Design the lid over the flight electronics at the front of a seeding drone. It keeps out rain, dust and hose water, and carries the navigation units.

Datum: x forward from the drone's centre, z up from the floor of the electronics tub. The tub's rim is at z = 95, from x 169 to 398 and 215 mm to each side, with a 2 mm foam gasket on it. Screws, 3.5 mm tapping, come up from inside at (192, ±108) and (350, ±176), from a deck whose top is at z = 95.

On top, at x = 232: two antennas at y ±155 (45 g each) and a radar at y = 0 (85 g), all on M16 studs; two vent grilles at y ±77 with 75.6 x 49.6 mm spigots.

Arm flanges on the tub's front and sides reach up to z = 88. From the front one an ear for the arm's latch slopes up and outward; at x = 400 it has reached z = 92.5. The hopper stands behind x = 156. Propeller tips pass over the nose at x = 382, z = 120. 20,000 a year.

The lid must seal, look tidy and hold 175 g of instruments. A 2 mm PC-ABS moulding does all three and takes knocks; how it ages in the sun is to be tested.

The four screws enter bosses from below, so no screw hole pierces the top. Inside the skirt a thin lip presses the foam from 2 to 1.3 mm. The skirt itself hangs outside the rim and sheds water past the joint.

The skirt reaches down to z = 48 only at the outer front corners. Elsewhere it is cut away to z = 91, and to 94 at the nose, to clear the arm flanges and the front latch ear. The mould's parting line follows these arches.

The crown is flat at z = 125 for the antennas, radar and grilles, with 16.4 mm stud holes and 76 x 50 mm vent openings. A ridge runs forward from it and falls until it runs out in the sloping top at about x = 380, z = 108. Under the propeller tips the lid is at about 107, which leaves some 13 mm.

The model, in CadQuery:

```python
"""Front cover."""

import math
import cadquery as cq

DRAFT = 1
RIB_DRAFT = 0.5
SIDES = (1, -1)
PILOT = {2.9: 2.3, 3.5: 2.8, 4.2: 3.3, 4.8: 3.9}


def tan(a):
    return math.tan(math.radians(a))


def box(u0, u1, v0, v1, radius=0):
    return [(u0, v0, radius), (u1, v0, radius), (u1, v1, radius), (u0, v1, radius)]


def both_sides(half):
    return half + [(c[0], -c[1], *c[2:]) for c in reversed(half)]


def paired(*spots):
    """Each spot and its mirror image across y = 0."""
    return [(x, s * y) for x, y in spots for s in SIDES]


NOSE_X = 395
FRAME_H = 95
FRONT_BAY = 172
FRONT_RIM = both_sides([(NOSE_X + 3, 52, 24), (378, 215, 28), (FRONT_BAY - 3, 215, 11)])
FRONT_CROWN = [
    (116, both_sides([(350, 48, 30), (338, 206, 34), (171, 206, 14)])),
    (125, both_sides([(302, 44, 30), (296, 184, 30), (182, 184, 14)])),
]
COVER_T, COVER_TOP, SKIRT_Z, CHEEK_Z, GASKET_T, GASKET_SQUEEZE = 2, 125, 91, 48, 2, 0.7
FRONT_TOWERS = paired((192, 108), (350, 176))
DECK_X, ANTENNA_Y, VENT_Y, VENT = 232, 155, 77, (42, 29)


def anticlockwise(corners):
    area = sum(a[0] * b[1] - a[1] * b[0] for a, b in zip(corners, corners[1:] + corners[:1]))
    return corners if area > 0 else corners[::-1]


def outline(corners, plane="XY", origin=(0, 0, 0)):
    """A closed wire through corners (u, v) or (u, v, radius)."""
    corners = anticlockwise(corners)
    points = [cq.Vector(c[0], c[1]) for c in corners]
    path = cq.Workplane(plane, origin=origin)
    for i, corner in enumerate(points):
        back = (points[i - 1] - corner).normalized()
        ahead = (points[(i + 1) % len(points)] - corner).normalized()
        radius = corners[i][2] if len(corners[i]) > 2 else 0
        half = back.getAngle(ahead) / 2
        start, end = [corner + leg * (radius / math.tan(half)) for leg in (back, ahead)]
        path = path.lineTo(start.x, start.y) if i else path.moveTo(start.x, start.y)
        if radius:
            middle = corner + (back + ahead).normalized() * (radius / math.sin(half) - radius)
            path = path.threePointArc((middle.x, middle.y), (end.x, end.y))
    return path.close()


def inset(corners, by):
    """The outline moved inward; its radii follow."""
    corners, moved = anticlockwise(corners), []
    for a, b, c in zip(corners[-1:] + corners[:-1], corners, corners[1:] + corners[:1]):
        into = cq.Vector(b[0] - a[0], b[1] - a[1]).normalized()
        away = cq.Vector(c[0] - b[0], c[1] - b[1]).normalized()
        step = cq.Vector(-into.y - away.y, into.x + away.x) * (by / (1 + into.dot(away)))
        radius = 0
        if len(b) > 2 and b[2]:
            radius = max(b[2] - math.copysign(1, into.cross(away).z) * by, min(b[2], 0.4))
        moved.append((b[0] + step.x, b[1] + step.y, radius))
    return moved


def ruled_loft(outlines):
    return cq.Workplane(obj=cq.Solid.makeLoft([o.val() for o in outlines], True))


def stack(levels):
    """A ruled loft through (z, outline) levels."""
    return ruled_loft([outline(corners, origin=(0, 0, z)) for z, corners in levels])


def pad(corners, z0, z1, draft=DRAFT):
    """An extrusion that narrows from z0 toward z1."""
    return stack([(z0, corners), (z1, inset(corners, abs(z1 - z0) * tan(draft)))])


def cover_body(wall, bottom=CHEEK_Z):
    """The cover's outer form, or with a wall the room inside it."""
    edge = -COVER_T - 0.3
    (shoulder_z, shoulder), (top_z, top) = FRONT_CROWN
    return stack([
        (bottom, inset(FRONT_RIM, edge + wall - (102 - bottom) * tan(1.5))),
        (102 - 0.6 * wall, inset(FRONT_RIM, edge + wall)),
        (shoulder_z - 0.8 * wall, inset(shoulder, 0.8 * wall)),
        (top_z - wall, inset(top, 0.6 * wall)),
    ])


def cover_arches(cheek):
    """The skirt is cut away over the arm roots and along the bay; a cheek stays at each outer corner."""
    sides = [(100, CHEEK_Z - 5), (cheek + 22, CHEEK_Z - 5), (cheek, SKIRT_Z, 10), (100, SKIRT_Z)]
    front = [(-72, CHEEK_Z - 5), (72, CHEEK_Z - 5), (50, SKIRT_Z + 3, 10), (-50, SKIRT_Z + 3, 10)]
    return [
        outline(sides, "XZ", (0, 300, 0)).extrude(600),
        outline(front, "YZ", (330, 0, 0)).extrude(120),
    ]


def cover_shell(cheek):
    lip = (
        pad(inset(FRONT_RIM, 2.2), FRAME_H + GASKET_T - GASKET_SQUEEZE, COVER_TOP, -RIB_DRAFT)
        .cut(pad(inset(FRONT_RIM, 3.6), FRAME_H, COVER_TOP, RIB_DRAFT))
        .intersect(cover_body(COVER_T / 2))
    )
    shell = cover_body(0).cut(cover_body(COVER_T, CHEEK_Z - 1))
    for arch in cover_arches(cheek):
        shell = shell.cut(arch)
    return shell.union(lip)


def cover_bosses(towers, screw=3.5):
    """Bosses under the roof that take a tapping screw from below."""
    high = COVER_TOP - FRAME_H
    feet = cq.Workplane("XY", origin=(0, 0, FRAME_H)).pushPoints(towers)
    pilots = (
        cq.Workplane("XY", origin=(0, 0, FRAME_H))
        .pushPoints(towers)
        .circle(PILOT[screw] / 2)
        .extrude(high)
    )
    return (
        feet.circle(1.1 * screw)
        .extrude(high, taper=-RIB_DRAFT)
        .cut(pilots)
        .intersect(cover_body(COVER_T / 2))
    )


FRONT_CHEEK = 312
DECK_STUDS = [(DECK_X, ANTENNA_Y), (DECK_X, -ANTENNA_Y), (DECK_X, 0)]


def nose_ridge(wall):
    rows = [(275, COVER_TOP + 2.5, 20), (304, COVER_TOP + 2.5, 20), (351, 119, 22), (392, 103, 24)]
    return ruled_loft([
        outline(
            [
                (-w - 9 + wall, z - 9 - 1.2 * wall),
                (w + 9 - wall, z - 9 - 1.2 * wall),
                (w - wall / 2, z - wall),
                (-w + wall / 2, z - wall),
            ],
            "YZ",
            (x + wall * (x < 280), 0, 0),
        )
        for x, z, w in rows
    ])


cover = cover_shell(FRONT_CHEEK)
cover = cover.union(nose_ridge(0).cut(cover_body(COVER_T / 2)))
ridge_room = cq.Workplane("XY", origin=(270, 0, 99)).box(115, 80, 41, centered=(False, True, False))
cover = cover.cut(nose_ridge(COVER_T).intersect(ridge_room))
cover = cover.union(cover_bosses(FRONT_TOWERS))

# Deck openings, narrowing downward through the roof
roof_top, roof_under = COVER_TOP + 0.1, COVER_TOP - COVER_T - 0.1
deck_holes = (
    cq.Workplane("XY", origin=(0, 0, roof_under))
    .pushPoints(DECK_STUDS)
    .circle(16.4 / 2 - (roof_top - roof_under) * tan(DRAFT))
    .extrude(roof_top - roof_under, taper=-DRAFT)
)
cover = cover.cut(deck_holes)
for s in SIDES:
    vent = box(
        DECK_X - VENT[0] + 4, DECK_X + VENT[0] - 4,
        s * VENT_Y - VENT[1] + 4, s * VENT_Y + VENT[1] - 4, 3,
    )
    cover = cover.cut(pad(vent, roof_top, roof_under))

result = cover
```
